Inside a torsion coupler, a middle sleeve sits between two coil springs and needs something to keep it in line on a 3.98 mm steel shaft and to support both coils from within. The sleeve has a web 2 mm thick with a 9.00 mm hole; take the web's middle as datum. A spring of 1.6 mm wire on an 11.2 mm mean diameter, 6.4 turns, starts at each face of the web. It is wound up by as much as 89° in use, and its leg can press the coil sideways with about 75 N (0.42 N m at 5.6 mm). Similar supports come from the far ends and stop 7.6 mm from the datum. Sleeve and shaft turn against each other by up to 72°, thousands of times a day, without lubrication. Twenty are needed a year.

Coil and shaft both rub on this piece, so I choose acetal, which slides dry on steel. It is a plain tube, turned, parted off and faced.

The outside is 9.06 mm, a 0.06 mm press fit in the web, so nothing else has to hold it. The same diameter suits the springs. Wound up by 89°, a coil shrinks to 11.2 x 6.4 / 6.65 = 10.8 mm mean, or 9.2 mm inside, and still does not grip.

The bore is 4.1 mm, which gives 0.12 mm of running play on the shaft, or about half that where the web squeezes it. The shaft bears first on those squeezed 2 mm, where a side force of 75 N over 4.1 x 2 mm would be 9 MPa, well under the 60 MPa or so at which acetal yields. Little of it reaches the shaft: the spring's leg sits in the sleeve and pushes it back as hard as the coil pushes this piece.

The length of 14.8 mm reaches 6.4 mm past each face of the web and leaves 0.2 mm to the supports opposite. Both ends are chamfered, so it starts easily in the press and in the coils.

The model, in OpenSCAD:

```openscad
// Spring arbor. z = 0 is one end; the middle of the web lies at z = 7.4.

$fn = 96;

LEAD_IN = 0.3;
COUPLER_WEB = 2;
ARBOR_D = 9.06;
ARBOR_BORE = 4.1;
ARBOR_REACH = 6.4;
ARBOR_L = COUPLER_WEB + 2 * ARBOR_REACH;
eps = 0.01;

// One diameter of a turned piece, chamfered at both ends.
module step(d, z0, z1, lead) {
    rotate_extrude()
        polygon([
            [0, z0],
            [d / 2 - lead, z0],
            [d / 2, z0 + lead],
            [d / 2, z1 - lead],
            [d / 2 - lead, z1],
            [0, z1]
        ]);
}

difference() {
    step(ARBOR_D, 0, ARBOR_L, LEAD_IN);
    translate([0, 0, -eps])
        cylinder(d = ARBOR_BORE, h = ARBOR_L + 2 * eps);
}
```
